Rear half of an aircraft's equipment lid, 100 a year. It carries the latch and must not sink, lift or slide aft in flight. Once unlatched, the whole lid leaves aft and upward at 40°.

- Stations run from the nose, offsets from the centreline.
- Front half: glued on at station 320, two 1.75 mm pins at offsets ±15, 3.6 mm below the skin, entering 9 mm.
- Body recess: half width 47.25 at station 350, 38.25 at 460, 35.25 at 524; 1.1 mm deep, finishing flush.
- Tail section: begins at station 520. On the centreline it has a seat 6.5 mm wide and 1.25 mm deep. Its floor is 9.25 mm long, and behind that a ramp rises aft at 45° to the floor.
- Body magnets: 6 × 3 mm, upright at offsets ±41, station 324.5, top face at height 24.75 above the chord plane.
- Latch housing: 10.9 mm wide, glued underneath on the centreline, stations 445 to 507. The finger grip's stem, 2.8 mm thick and 14 mm long, passes through the lid and slides 9 mm forward from stations 474 to 488.
- Low mass.

Magnets, a tab and pads locate this piece, and the latch holds its rear down. The skin is 1 mm of foaming PLA. It is printed on its joint face with the rear tab upward.

Two bosses at offsets ±41 hold magnets that face the body's across a 0.25 mm gap and pull the lid down near the glued joint. At the rear, a tab 6 mm wide lies in the tail's seat and centres the edge. Two 6.5 mm pads at offsets ±11 lap over the 1.1 mm seam, 0.1 mm clear of the tail, and stop a thumb from pushing the edge in.

Stringers, 5 mm deep with the skin, stiffen the span at offsets ±15, clear of the latch housing. They end in 40° ramps, which guide the lid out past the tail's edge once it is free. While the latch holds the lid down, the tab's end in its seat and then the lid's edge against the tail keep it from sliding aft; the ramps end 0.5 mm ahead of that edge and don't touch.

The stem's slot is 3.3 mm wide and 23.5 mm long, so the housing stops the grip and not this thin skin. A 4 mm hole sits on the left.

The model, in FreeCAD:

```python
"""Rear lid. x is the offset (positive to the right), y = -station, and z is the height above the chord plane."""

import math
import FreeCAD as App
import Part
from FreeCAD import Vector

PLATE = 1.0  # the lid's skin, former and stringers
GLUE = 0.1  # bond line in sockets
PLAY = 0.25  # round the lid and the latch
LEAD_IN = 0.4  # chamfer on pin bores
FAR = 70  # above and below everything
BODY_ROWS = [(0, 3, 2, 66, 0), (40, 32, 19, 66, 0), (100, 51, 29.5, 66, 0), (160, 63.5, 36, 65, 100), (220, 71.5, 40.5, 63, 310),
             (280, 75, 43, 62, 640), (350, 77, 44, 62, 860), (420, 75, 42, 64, 900), (520, 67, 34, 75, 650), (630, 54, 19, 95, 210)]
NOSE_JOINT, MID_JOINT, TAIL_JOINT = 96, 320, 520  # stations of the print joints
HALF_SPAN, TIP_LEADING, TIP_TRAILING = 340, 519.5, 601
LEADING_SWEEP, TRAILING_SWEEP = 43, 4.8
THICKNESS, BLUNT = 0.10, 1.2  # NACA 0010 with a blunt trailing edge
ROOT = 116
PIN_LENGTH = 18
PIN_BORE = 2.0
PIN_BOSS = 5
LID_SIDE = [(36, 90), (46, 137), (53.5, 178), (58, 232), (54, 300), (47, 350), (41.5, 400), (38, 460), (35, 524)]
LID_GAP = 1.1  # the rear seam
LID_LIFT = 40
STRINGER = 15
STRINGER_DEEP = 5
MAGNET, MAGNET_BOSS = (6, 3), 9  # a pair on each side holds the lid down at mid length with about 7 N
MAGNET_OFFSET, MAGNET_STATION, MAGNET_LEVEL = 41, MID_JOINT + MAGNET_BOSS / 2, 25
LID_HOLES = [(-31, 269.5, 6), (-25, 479.5, 4)]  # offset, station, bore
TAB_WIDE, TAB_LONG, PAD_OFFSET, PAD = 6, 9, 11, 6.5
LATCH_STATION, LATCH_SLOPE, LATCH_TRAVEL = 496, 5, 9
GRIP_THICK = 2.8
STEM_FROM, STEM_TO = 8, 22
BOLT_AXIS = -7.6


def leading_edge(x):
    return TIP_LEADING - (HALF_SPAN - abs(x)) * math.tan(math.radians(LEADING_SWEEP))


def trailing_edge(x):
    return TIP_TRAILING + (HALF_SPAN - abs(x)) * math.tan(math.radians(TRAILING_SWEEP))


def airfoil(u, thick):
    """Half the thickness of a NACA four-digit section at the share u of its chord."""
    return 5 * thick * (0.2969 * math.sqrt(u) - 0.126 * u - 0.3516 * u**2 + 0.2843 * u**3 - 0.1036 * u**4) + u * BLUNT / 2


def spline(points, parameters):
    c = Part.BSplineCurve()
    c.interpolate(Points=points, Parameters=[float(p) for p in parameters])
    return c


def body_curves():
    """Fair curves through the rows. Widths and heights are faired as squares, which rounds the nose."""
    stations = [row[0] for row in BODY_ROWS]
    return [spline(points, stations)
            for points in ([Vector(s, w * w, c * c) for s, w, c, _, _ in BODY_ROWS], [Vector(s, 0, f) for s, _, _, _, f in BODY_ROWS])]


OUTLINE, FAIRING = body_curves()


def height_squared(x, s):
    """The square of the upper skin's height; negative outside the outline."""
    at = OUTLINE.value(s)
    wide, crown = at.y, at.z
    fairing = FAIRING.value(s).z
    chord = trailing_edge(x) - leading_edge(x)
    u = (s - leading_edge(x)) / chord
    wing = airfoil(u, THICKNESS * chord) ** 2 if u > 0 else 1.1019 * (THICKNESS * chord) ** 2 * u
    body = crown * (wide - x * x) / (wide + x * x)
    fillet_in = max(fairing - abs(wing - body), 0) ** 3 / (6 * max(fairing, 1) ** 2)
    return max(wing, body) + fillet_in


def height(x, s):
    return math.sqrt(max(height_squared(x, s), 0))


def normal(x, s, step=0.01):
    out = Vector(height_squared(x - step, s) - height_squared(x + step, s),
                 height_squared(x, s + step) - height_squared(x, s - step), 4 * step * height(x, s))
    out.normalize()
    return out


def skin_point(x, s, depth=0):
    """The point that lies depth under the skin, within the section at its station."""
    out = normal(x, s)
    within = Vector(out.x, 0, out.z)
    return Vector(x, -s, height(x, s)) - within * (depth / within.dot(within))


def on_skin(x, s):
    """The placement on the upper skin; its y points forward."""
    out = normal(x, s)
    right = Vector(0, 1, 0).cross(out)
    return App.Placement(skin_point(x, s), App.Rotation(right, out.cross(right), out, "ZXY"))


def steps(first, last, count):
    return [first + (last - first) * k / count for k in range(count + 1)]


def curve(points):
    return spline(points, range(len(points))).toShape()


def ring(upper, lower):
    """A section of two curves that run the same way, closed by a straight line at each end."""
    return Part.Wire([curve(upper), Part.LineSegment(upper[-1], lower[-1]).toShape(),
                      curve(lower[::-1]), Part.LineSegment(lower[0], upper[0]).toShape()])


def deck(depth):
    """All that lies more than depth under the skin, along the lid."""
    sections = []
    for s in steps(NOSE_JOINT - 10, TAIL_JOINT + 16, 18):
        reach = 0.88 * math.sqrt(OUTLINE.value(s).y)
        top = [skin_point(x, s, depth) for x in steps(-reach, reach, 14)]
        sections.append(ring(top, [Vector(p.x, p.y, -FAR / 2) for p in (top[0], top[-1])]))
    return Part.makeLoft(sections, True, False, False, 8)


SIDES = (1, -1)  # right, left
AFT = Vector(0, -1, 0)
LATCH = App.Placement(Vector(0, -LATCH_STATION, height(0, LATCH_STATION)), App.Rotation(Vector(1, 0, 0), LATCH_SLOPE))
LID_PINS = [Vector(side * STRINGER, -MID_JOINT, round(height(STRINGER, MID_JOINT) - 3.6, 1)) for side in SIDES]


def block(x0, x1, s0, s1, z0=0, z1=FAR):
    return Part.makeBox(x1 - x0, s1 - s0, z1 - z0, Vector(x0, -s1, z0))


def both_sides(shape):
    return [shape, shape.mirror(Vector(0, 0, 0), Vector(1, 0, 0))]


def turned(at, profile):
    """A profile of radii and depths, revolved about the axis that runs aft through a point."""
    points = [at + Vector(r, 0, 0) + AFT * d for r, d in profile]
    return Part.Face(Part.makePolygon(points + points[:1])).revolve(at, AFT, 360)


def pin_boss(at):
    """The boss for half a pin, aft of the joint face. It runs out in a cone, which prints without support."""
    return turned(at, [(0, 0), (PIN_BOSS / 2, 0), (PIN_BOSS / 2, PIN_LENGTH / 2 + 1), (0.15, PIN_LENGTH / 2 + 4), (0, PIN_LENGTH / 2 + 4)])


def pin_hole(at):
    """The bore for a pin on both sides of a joint face, with a lead-in at each mouth."""
    radius, deep = PIN_BORE / 2, PIN_LENGTH / 2 + 0.5
    return turned(at, [(0, -deep), (radius, -deep), (radius, -LEAD_IN), (radius + LEAD_IN, 0), (radius, LEAD_IN), (radius, deep), (0, deep)])


def magnet_pockets():
    """For the body's and the lid's magnets, which face each other across a small gap."""
    d, high = MAGNET
    return both_sides(Part.makeCylinder(d / 2 + GLUE, 2 * high + PLAY, Vector(MAGNET_OFFSET, -MAGNET_STATION, MAGNET_LEVEL - PLAY - high)))


def bay():
    """The room between the lid's sides."""
    right, left = Part.BSplineCurve(), Part.BSplineCurve()
    for side, c in zip(SIDES, (right, left)):
        c.interpolate([Vector(side * x, -s, 0) for x, s in LID_SIDE])
    outline = Part.Wire([right.toShape(), Part.LineSegment(right.EndPoint, left.EndPoint).toShape(),
                         left.toShape(), Part.LineSegment(left.StartPoint, right.StartPoint).toShape()])
    return Part.Face(outline).extrude(Vector(0, 0, FAR))


def lid_half(s0, s1, cups):
    """A length of the lid, with a former, two stringers and two pins at the joint."""
    ribs = block(-44, 44, MID_JOINT - PLATE, MID_JOINT + PLATE)
    ribs = ribs.fuse(both_sides(block(STRINGER - PLATE / 2, STRINGER + PLATE / 2, 122, TAIL_JOINT))).removeSplitter()
    ribs = ribs.cut(deck(STRINGER_DEEP))
    # The stringers end in ramps, which pass the tail's edge as the lid leaves aft and upward
    ramp = Part.makeBox(2 * FAR, 2 * FAR, FAR, Vector(-FAR, -FAR, -FAR))
    ramp.Placement = App.Placement(skin_point(STRINGER, TAIL_JOINT - LID_GAP - 2 * PLAY, PLATE), App.Rotation(Vector(1, 0, 0), -LID_LIFT))
    ribs = ribs.cut(ramp)
    ribs = ribs.fuse([pin_boss(at) for at in LID_PINS]).removeSplitter()

    under = deck(PLATE).cut([ribs, *cups])

    tab = block(-TAB_WIDE / 2, TAB_WIDE / 2, TAIL_JOINT - TAB_LONG, TAIL_JOINT + TAB_LONG)
    tab = tab.makeFillet(1.2, [e for e in tab.Edges if e.BoundBox.ZLength > FAR / 2])
    half = bay().common(block(-ROOT, ROOT, s0, s1)).fuse(tab).removeSplitter()
    half = half.common(deck(0)).cut(under)
    half = half.cut([pin_hole(at) for at in LID_PINS])
    for x, s, bore in LID_HOLES:
        if s0 < s < s1:
            half = half.cut(Part.makeCylinder(bore / 2, 2 * FAR, Vector(x, -s, -FAR)))
    return half.removeSplitter()


def stem_slot(over=0):
    """The slot in which the grip's stem runs; its ends in the housing are the bolt's stops."""
    half = GRIP_THICK / 2 + PLAY
    return block(-half, half, -STEM_TO - LATCH_TRAVEL - over, -STEM_FROM + over, BOLT_AXIS, 3)


# laps over the seam, just clear of the tail
pad = Part.makeCylinder(PAD / 2, 2 * PLATE, Vector(0, -1, -PLATE / 2))
pad = pad.makeFillet(1, [e for e in pad.Edges if e.CenterOfMass.z > PLATE])
pad = pad.cut(Part.makeBox(2 * PAD, PAD, PAD, Vector(-PAD, -PAD, GLUE - PAD)))

boss = block(MAGNET_OFFSET - MAGNET_BOSS / 2, MAGNET_OFFSET + MAGNET_BOSS / 2, MID_JOINT - 2 * PLAY, MID_JOINT + MAGNET_BOSS, MAGNET_LEVEL)
lid = lid_half(MID_JOINT, TAIL_JOINT - LID_GAP, both_sides(boss))
lid = lid.cut(magnet_pockets())
lid = lid.fuse([pad.transformed(on_skin(side * PAD_OFFSET, TAIL_JOINT - LID_GAP - PLAY).toMatrix()) for side in SIDES])
lid = lid.cut(stem_slot(PLAY).transformed(LATCH.toMatrix()))

result = lid.removeSplitter()
Part.show(result)
```
